- Holds one side of a tray on a post of a delivery robot. Three trays, six brackets, 4,800 a year, one piece for all places.
- Datum: the middle between the posts, at the tray's underside, level with the post's centre line as it lies 19 mm lower, at the height of the bracket's pins.
- Post: inner face 187 out, 80 deep, leaning 9 degrees while the tray stays level. Its wall may be drilled: 5 mm thick over the middle 40 mm, where screws can be driven from inside, and 3 mm beyond.
- Tray: screwed from above with M4 through slots 168 out and 60 either side of its own middle, each allowing 21 mm either way. The tray's middle lies between 13 mm behind and 20 mm ahead of the datum.
- Worst load: 50 N down on each bracket, 220 mm ahead of the datum.

The load sits far in front of a narrow post, so this is a matter of moment: 50 × 0.22 = 11 N m. Screws alone would hold that by friction and could let the tray sag. Two 5 mm spring pins, 58 apart on a level line, carry it instead with 190 N each. With half of the 50 N on top, the front pin bears 215 N, 21.5 N/mm² in the bracket's sheet. They also make the tray level on the leaning post. Two M5, 26 apart, only clamp; their heads fit in the post's middle.

An angle of 2 mm DC01, laser cut and bent once, is stiff enough. At the post's edge the leg is 29 mm deep and sees about 21 N/mm². Toward its ends it tapers to 12 mm, as the moment does. The flange runs 300 mm under the tray, so the tray rests well ahead of its screws.

Press nuts for M4 and M5 give thread in thin sheet and let one person fit the tray. The shape is symmetrical, so it fits left and right.

The part in build123d (millimetres):

```python
"""Tray bracket. Lies under the tray's edge, which is screwed to it from above. Two spring pins in the post keep it level."""

from build123d import *

POST_X = 187
POST_D = 80
TRAY_RIB_PITCH = 60
TRAY_RIB_X = (168, 118, 38)
BRACKET_L = 300
BRACKET_DROP = 19
BRACKET_BOLTS = 26
BRACKET_PINS = 58
LIGHT_SHEET = 2
CLINCH = {3: (4.2, 6.3, 1.5), 4: (5.4, 7.9, 2), 5: (6.4, 8.7, 2), 6: (8.7, 11, 4)}  # hole, body, height
SPRING_PIN = 5
SIDES = (1, -1)
TRAY_SCREW_X, TRAY_SCREW_Y = TRAY_RIB_X[0], [j * TRAY_RIB_PITCH for j in SIDES]


def polygon(plane, points, radii=0):
    """A closed outline with one radius, or one for each corner."""
    radii = radii if isinstance(radii, (list, tuple)) else [radii] * len(points)
    with BuildSketch(plane) as outline:
        with BuildLine():
            Polyline(*points, close=True)
        make_face()
        for point, r in zip(points, radii):
            if r:
                fillet(outline.vertices().sort_by_distance(Vector(point))[0], r)
    face = outline.sketch.face()
    return face if face.normal_at().dot(plane.z_dir) > 0 else -face


def offset_line(points, by):
    """An open polyline moved to its left."""
    points = [Vector(p) for p in points]
    normals = [Vector(a.Y - b.Y, b.X - a.X).normalized() for a, b in zip(points, points[1:])]
    pairs = zip([normals[0], *normals], [*normals, normals[-1]])
    return [tuple(p + (m + n) * (by / (1 + m.dot(n))))[:2] for p, (m, n) in zip(points, pairs)]


def folded(plane, points, t, r=None):
    """Section of bent sheet: one face runs through the points, the metal lies to their left."""
    inner = r if isinstance(r, (list, tuple)) else [r or t] * (len(points) - 2)
    lefts = [(b[0] - a[0]) * (c[1] - b[1]) > (b[1] - a[1]) * (c[0] - b[0]) for a, b, c in zip(points, points[1:], points[2:])]
    near = [0, *(k + t * left for k, left in zip(inner, lefts)), 0]
    far = [0, *(k + t * (not left) for k, left in zip(inner, lefts)), 0]
    return polygon(plane, [*points, *offset_line(points, t)[::-1]], near + far[::-1])


def holes(plane, d, points):
    with BuildSketch(plane) as circles:
        with Locations(*points):
            Circle(d / 2)
    return circles.sketch


depth, half = BRACKET_DROP + 10, BRACKET_L / 2
with BuildPart() as bracket:
    extrude(folded(Plane.XZ, ((POST_X, -depth), (POST_X, 0), (TRAY_SCREW_X - 10, 0)), LIGHT_SHEET), half, both=True)
    side = ((half, 1), (half, -12), (POST_D / 2, -depth), (-POST_D / 2, -depth), (-half, -12), (-half, 1))
    extrude(polygon(Plane.YZ, side, (0, 4, 10, 10, 4, 0)), POST_X, mode=Mode.INTERSECT)
    for d, pitch in ((CLINCH[5][0], BRACKET_BOLTS), (SPRING_PIN, BRACKET_PINS)):
        extrude(holes(Plane.YZ, d, [(j * pitch / 2, -BRACKET_DROP) for j in SIDES]), POST_X, mode=Mode.SUBTRACT)
    extrude(holes(Plane.XY, CLINCH[4][0], [(TRAY_SCREW_X, y) for y in TRAY_SCREW_Y]), -LIGHT_SHEET, mode=Mode.SUBTRACT)

result = bracket.part
```
